Inside a drone's nose a micro servo hangs in a cradle under the frame, and this piece must hold it up there. Taking the frame's flat underside, the drone's middle plane and the servo's centreline as datum, and left and right as seen from in front of the nose, the servo's foot lies 8.2 mm below the frame, 6.2 mm wide and from 9 mm left to 3.4 mm right; a mounting ear 1 mm thick, 5 mm wide and 2.4 mm long stands down from it, 0 to 1 mm right of the middle. Pilots for 1.4 mm screws are 12.8 mm to each side and 3.7 mm behind the centreline, and leads rise beside the servo ahead of them. The gear can push the servo down with 3.1 N; 30,000 a year.

A strap that hangs from the two screws and passes under the servo's foot takes the downward push directly. It is moulded in acetal, which is tough at 1 mm and springs back if the servo case is slightly oversize. The legs lean by 3.5°, and the parting follows the upper face, so two plain mould halves make it.

A slot 1.1 mm wide takes the ear and holds the servo sideways with 0.05 mm of play a side. It is open at the front. Behind it 2.7 mm of strap remains, which is the weakest section. With 3.1 N at the middle of an 18.4 mm span, the stress is 14.3 / (2.7 x 1² / 6) = 32 MPa, about half of acetal's yield.

The screw flanges are 1.2 mm thick. They are cut away ahead of the screws, which leaves the leads their way up.

CAD program (CadQuery, mm):

```python
"""Servo bracket, in the drone's coordinates: the frame's underside is z = 20, the middle plane x = 0 and the servo's centreline y = -26.67.
The nose points to -y; seen from in front of it, right is +x."""

import math
import cadquery as cq

SIDES = (1, -1)
DRAFT, SHUT_OFF = 0.8, 3  # degrees: of walls, and of the edges of openings where a mould's halves shut on each other
WALL = 1.0
PLAY = 0.05  # a side, in located and glued seats
CLEAR_D = 1.6
SEAT_T = 1.2
SPLIT_Z = 20
TILT_Y = -41
MODULE = 0.5
SECTOR_TEETH = 32
PINION_TEETH = 26
GEAR_CENTRES = MODULE * (SECTOR_TEETH + PINION_TEETH) / 2
SERVO_Z = 22.2
MESH_ANGLE = math.degrees(math.asin((SERVO_Z - SPLIT_Z) / GEAR_CENTRES))
SERVO_Y = TILT_Y + GEAR_CENTRES * math.cos(math.radians(MESH_ANGLE))
SERVO_L = 13.5
SERVO_W = 6.2
SERVO_EAR_X = (0, 1)
SERVO_TOP = SERVO_Z + SERVO_W / 2
SERVO_FOOT = SERVO_TOP - SERVO_L
BRACKET_X, BRACKET_SCREWS = 9.7, [(s * 12.8, -23) for s in SIDES]


def lean(height, draft=DRAFT):
    return abs(height) * math.tan(math.radians(draft))


def block(x0, x1, y0, y1, z0, z1):
    """A straight block between two corners."""
    return cq.Workplane("XY", origin=(x0, y0, z0)).box(x1 - x0, y1 - y0, z1 - z0, centered=False)


BRACKET_Y = (SERVO_Y - SERVO_W / 2 + 0.4, BRACKET_SCREWS[0][1] + 1.8)


def bracket_line(off=0.0):
    """The strap's upper face from end to end (x, z), or a line that lies off below it."""
    end, leg = BRACKET_SCREWS[0][0] + 1.8, BRACKET_X + off * WALL
    right = [(leg - lean(SPLIT_Z - SERVO_FOOT, SHUT_OFF + 0.5), SERVO_FOOT - off * WALL), (leg, SPLIT_Z - off * SEAT_T), (end, SPLIT_Z - off * SEAT_T)]
    return [(-x, z) for x, z in right[::-1]] + right


def make_servo_bracket():
    width = BRACKET_Y[1] - BRACKET_Y[0]
    height = SPLIT_Z - SERVO_FOOT + WALL
    inset = lean(height)

    strap = (
        cq.Workplane("XZ", origin=(0, BRACKET_Y[1] + 1, 0))
        .polyline(bracket_line() + bracket_line(1)[::-1])
        .close()
        .extrude(width + 2)
    )
    drafted = (
        cq.Workplane("XY", origin=(0, sum(BRACKET_Y) / 2, SPLIT_Z))
        .rect(40, width)
        .workplane(offset=-height)
        .rect(40 - 2 * inset, width - 2 * inset)
        .loft(ruled=True)
    )
    ear = block(SERVO_EAR_X[0] - PLAY, SERVO_EAR_X[1] + PLAY, BRACKET_Y[0] - 1, SERVO_Y + SERVO_W / 2 - 0.5, SERVO_FOOT - 2, SERVO_FOOT + 1)
    wires = block(BRACKET_X + WALL, 20, BRACKET_Y[0] - 1, BRACKET_SCREWS[0][1] - 2, SERVO_FOOT, SPLIT_Z + 1)
    screws = cq.Workplane("XY", origin=(0, 0, SPLIT_Z - 2)).pushPoints(BRACKET_SCREWS).circle(CLEAR_D / 2).extrude(3)

    return (
        strap.intersect(drafted)
        .cut(ear)  # takes the servo's ear
        .cut(wires)  # leaves the wires their way
        .cut(wires.mirror("YZ"))
        .cut(screws)
    )


result = make_servo_bracket()
```
